This wheel drives a rubber track of 90 mm pitch through windows 34 mm wide and about 39 mm long between steel cores. The track's pitch line lies 21 mm outside the surface on which the cores rest, and its guide horns leave 41 mm between them. Measured from the shaft's axis, a bearing beside the wheel reaches 112 mm and must lie within the track's loop; a cross member stands 187 mm behind. The shaft has an involute spline of module 1.25 with 38 teeth and 25° pressure angle, and offers 80 mm between its shoulder and a 64 mm clamp washer. The track pulls with 4.9 kN, or 840 N·m, plus 3 kN of preload; a kerb adds 5.2 kN upward. Sand and mud are constant. 400 a year.

The neighbours limit the tooth count. Thirteen teeth would reach 189 mm and hit the cross member; ten would put the cores at 122 mm, which leaves only 10 mm for mud outside the bearing. I take the largest number that fits, twelve: the cores rest at 151 mm and the tips reach 175 mm, 12 mm clear of the cross member.

Teeth are 24 mm high and taper from 32 to 16 mm, so they enter and leave the windows freely. The 28 mm width leaves 3 mm a side in the window. If one tooth takes the whole pull, 4.9 kN × 21 mm over 4,780 mm³ is only 22 MPa. Wear decides instead, so the material is 42CrMo4 with induction-hardened teeth.

Sand casting forms teeth, 14 mm web and hub in one piece, with draft from the middle plane to both sides. Six 50 mm holes take about 1.3 kg out of the web. Only the hub is machined: faced to 80 mm, bored and broached. Its 76 mm diameter fully supports the clamp washer.

The part in CadQuery (millimetres):

```python
"""Track sprocket."""

import math
import cadquery as cq

PITCH = 90
CORD_H = 21
DRAFT, CAST_R = 2, 3
SPLINE_MODULE, SPLINE_TEETH, SPLINE_ANGLE = 1.25, 38, 25  # involute and of full depth, as a gear hob cuts it; 20 MPa on its flanks at most
SPLINE_LEAD_IN = 2.5
TEETH, TOOTH_H, TOOTH_ROOT_W, TOOTH_TIP_W, TOOTH_R, SPROCKET_W = 12, 24, 32, 16, 4, 28
SPROCKET_RIM, SPROCKET_WEB, SPROCKET_HUB_D, SPROCKET_HUB_L = 16, 14, 76, 80
SPROCKET_HOLES, SPROCKET_HOLE_D, SPROCKET_HOLE_PCD = 6, 50, 174
ROOT_R = PITCH * TEETH / (2 * math.pi) - CORD_H
SPLINE_D, SPLINE_WIDTH = SPLINE_MODULE * SPLINE_TEETH, SPLINE_MODULE * math.pi / 2
SPLINE_HUB = (SPLINE_D - 2 * SPLINE_MODULE, SPLINE_D + 2.5 * SPLINE_MODULE)
SLOPE = math.tan(math.radians(DRAFT))


def on_circle(r, angle):
    return r * math.cos(math.radians(angle)), r * math.sin(math.radians(angle))


def spline_flank(minor, major, width):
    """Three points on the involute flank of a spline tooth that lies on +x; width is the tooth's on the pitch circle."""
    pitch_r = SPLINE_D / 2
    base_r = pitch_r * math.cos(math.radians(SPLINE_ANGLE))

    def involute(r):
        return math.sqrt((r / base_r) ** 2 - 1) - math.acos(base_r / r)

    return [(r, math.degrees(width / 2 / pitch_r + involute(pitch_r) - involute(r))) for r in (minor / 2, (minor + major) / 4, major / 2)]


def spline_section(diameters, width):
    flank, step = spline_flank(*diameters, width), 360 / SPLINE_TEETH
    (low, foot), _, (high, top) = flank
    arcs = [[(r, -a) for r, a in flank], [(high, -top), (high, 0), (high, top)], flank[::-1], [(low, foot), (low, step / 2), (low, step - foot)]]
    section = cq.Workplane("XY").moveTo(*on_circle(low, -foot + 0.5 * step))
    for k in range(SPLINE_TEETH):
        for arc in arcs:
            _, middle, end = [on_circle(r, a + (k + 0.5) * step) for r, a in arc]
            section = section.threePointArc(middle, end)
    return section.close()


def disc_side(hub_d, hub_l, web, rim_r, rim_w):
    """One face of a cast wheel, from the hub's end over the web to the rim's side."""
    return [(hub_d / 2, hub_l / 2), (hub_d / 2 + (hub_l - web) / 2 * SLOPE, web / 2), (rim_r - (rim_w - web) / 2 * SLOPE, web / 2), (rim_r, rim_w / 2)]


def web_holes(count, d, pcd, web):
    """Cast holes that widen from the parting."""
    hole = (
        cq.Workplane("XZ")
        .polyline([(0, -web), (d / 2 + web * SLOPE, -web), (d / 2, 0), (d / 2 + web * SLOPE, web), (0, web)])
        .close()
        .revolve(360, (0, 0, 0), (0, 1, 0))
        .val()
    )
    return cq.Workplane("XY").polarArray(pcd / 2, 180 / count, 360, count).eachpoint(lambda loc: hole.moved(loc))


def hub_bore(z0, z1):
    """A splined hub before it is broached; its lead-ins clear the shaft's fillets."""
    r = SPLINE_HUB[0] / 2
    return [(r + SPLINE_LEAD_IN, z1), (r, z1 - SPLINE_LEAD_IN), (r, z0 + SPLINE_LEAD_IN), (r + SPLINE_LEAD_IN, z0)]


HUB_SPLINE = ((SPLINE_HUB[0] - 0.4, SPLINE_HUB[1]), SPLINE_WIDTH)
SPROCKET_SIDE = disc_side(SPROCKET_HUB_D, SPROCKET_HUB_L, SPROCKET_WEB, ROOT_R - SPROCKET_RIM, SPROCKET_W)


def sprocket_casting():
    """Twelve teeth for the 90 mm track; its cores lie on the rim between them."""
    foot = math.sqrt(ROOT_R ** 2 - (TOOTH_ROOT_W / 2) ** 2) - 1
    tip = ROOT_R + TOOTH_H
    tooth = [(foot, -TOOTH_ROOT_W / 2), (tip, -TOOTH_TIP_W / 2), (tip, TOOTH_TIP_W / 2), (foot, TOOTH_ROOT_W / 2)]
    outline = (
        cq.Sketch()
        .circle(ROOT_R)
        .parray(0, 0, 360, TEETH)
        .polygon([*tooth, tooth[0]])
        .reset()
        .clean()
        .vertices()
        .fillet(TOOTH_R)
        .reset()
    )
    side = SPROCKET_SIDE
    dish_section = (
        cq.Sketch()
        .polygon([*side, (side[-1][0], side[0][1]), side[0]])
        .vertices("<Y")
        .fillet(1.5 * CAST_R)
        .reset()
    )
    dish = cq.Workplane("XZ").placeSketch(dish_section).revolve(360, (0, 0, 0), (0, 1, 0))
    hub = cq.Workplane("XY").circle(SPROCKET_HUB_D).extrude(SPROCKET_HUB_L / 2, both=True)
    return (
        cq.Workplane("XY")
        .placeSketch(outline)
        .extrude(SPROCKET_W / 2, taper=1.2)
        .mirror("XY", union=True)
        .union(hub)
        .cut(dish)
        .cut(dish.mirror("XY"))
        .cut(web_holes(SPROCKET_HOLES, SPROCKET_HOLE_D, SPROCKET_HOLE_PCD, SPROCKET_WEB))
    )


half = SPROCKET_HUB_L / 2
bore = (
    cq.Workplane("XZ")
    .polyline([(0, half), *hub_bore(-half, half), (0, -half)])
    .close()
    .revolve(360, (0, 0, 0), (0, 1, 0))
)
spline = spline_section(*HUB_SPLINE).extrude(half, both=True)

result = sprocket_casting().cut(bore).cut(spline)
```
